- Takes the drive to the last shaft before a micro servo's output, at 269 rpm in grease.
- Mesh: 7-tooth hardened pinion, module 0.3, 25° pressure angle, shift +0.45, 4.5 mm away; ratio 23:7; 27 N at stall.
- Seat: a hardened 8-tooth pinion of the same tooth form, its teeth turned down to 2.7 mm across. The wheel must not slip on it.
- On the side away from the driving pinion, a 2.1 mm shaft stands 4.8 mm from the wheel's axis.
- Wheels above and below leave 1.4 mm between them. They tilt and float a little and must never touch this one.
- Yearly need: 10,000.

At 27 N the flanks need a hard skin, so this is 16MnCr5, turned, broached, hobbed and case-hardened. A face of 0.9 mm gives 27 / (0.9 × 0.3) = 100 MPa before the form factor, and leaves 0.25 mm to the wheels above and below.

With 23 teeth at −0.45 shift the wheel is 7.23 mm across and passes the neighbouring shaft with 0.13 mm to spare. Without the negative shift it would be 0.27 mm larger and touch.

The hole copies the pinion's eight teeth over a 2.1 mm pilot, so torque goes through shape and not friction. At most 93 mN·m at 1.2 mm radius is 78 N, shared by eight teeth. The press only has to keep the wheel in place. It is 0.01 mm tight, because a hardened skin cracks if stretched further.

The part in CadQuery (millimetres):

```python
"""Fourth wheel."""

import math
import cadquery as cq

MODULE = 0.3
PRESSURE_ANGLE = 25  # no undercut on 7 teeth
SHIFT = 0.45  # plus on the pinions, minus on the wheels
BACKLASH = 0.006  # off each tooth
WHEEL_BACKLASH = [0.04, *[BACKLASH] * 4]  # the first wheel leaves room for the motor's place in its bonded seat
STAGES = [(7, 22), (7, 23), (7, 23), (7, 23), (8, 24)]  # pinion and wheel teeth, from the motor on
STUB_D = {7: 2.4, 8: 2.7}  # a pinion's teeth are turned down to this where its wheel sits
STUB_PILOT = {7: 1.8, 8: 2.1}  # the wheel's hole before broaching
STAKE_H = 0.1
STAKE_RECESS_D = 3.1
TIGHT = 0.02  # interference of the thin wheels, jewels and bushes
HARD_TIGHT = 0.01  # of the case-hardened wheels, whose skin can't stretch further
FACES = [0.4, 0.4, 0.5, 0.9, 1.9]  # wheel widths, from the motor on


def polar(radius, degrees):
    return (radius * math.cos(math.radians(degrees)), radius * math.sin(math.radians(degrees)))


def wheel_tip(teeth):
    return MODULE * (teeth + 2 - 2 * SHIFT)


def gear_outline(teeth, shift, tip_d, backlash=BACKLASH):
    """Involute teeth, the first one on +x."""
    pressure = math.radians(PRESSURE_ANGLE)
    base_r = MODULE * teeth / 2 * math.cos(pressure)
    root_r = MODULE * (teeth / 2 - 1.25 + shift)
    involute = lambda angle: math.tan(angle) - angle
    half = (math.pi / 2 + 2 * shift * math.tan(pressure) - backlash / MODULE) / teeth + involute(pressure)
    last = math.acos(2 * base_r / tip_d)
    flank = [(base_r / math.cos(a), math.degrees(half - involute(a))) for a in (last * f for f in (0, 0.45, 0.7, 0.87, 1))]
    foot, tip, pitch = flank[0][1], flank[-1][1], 360 / teeth
    outline = cq.Workplane("XY").moveTo(*polar(root_r, -foot))
    for k in range(teeth):
        at = k * pitch
        outline = (
            outline.lineTo(*polar(base_r, at - foot))
            .spline([polar(r, at - a) for r, a in flank[1:]], includeCurrent=True)
            .threePointArc(polar(tip_d / 2, at), polar(tip_d / 2, at + tip))
            .spline([polar(r, at + a) for r, a in reversed(flank[:-1])], includeCurrent=True)
            .lineTo(*polar(root_r, at + foot))
            .threePointArc(polar(root_r, at + pitch / 2), polar(root_r, at + pitch - foot))
        )
    return outline.close()


def stub_hole(teeth, staked, width):
    """A wheel's toothed hole, for the stub of its pinion."""
    stub = gear_outline(teeth, SHIFT, STUB_D[teeth] - (TIGHT if staked else HARD_TIGHT)).extrude(width)
    return stub.union(cq.Workplane("XY").circle(STUB_PILOT[teeth] / 2).extrude(width))


stage = 3
staked = False

teeth = STAGES[stage][1]
gear = (
    gear_outline(teeth, -SHIFT, wheel_tip(teeth), WHEEL_BACKLASH[stage])
    .extrude(FACES[stage])
    .cut(stub_hole(STAGES[stage + 1][0], staked, FACES[stage]))
)
if staked:
    gear = gear.cut(cq.Workplane("XY").circle(STAKE_RECESS_D / 2).extrude(STAKE_H))

result = gear
```
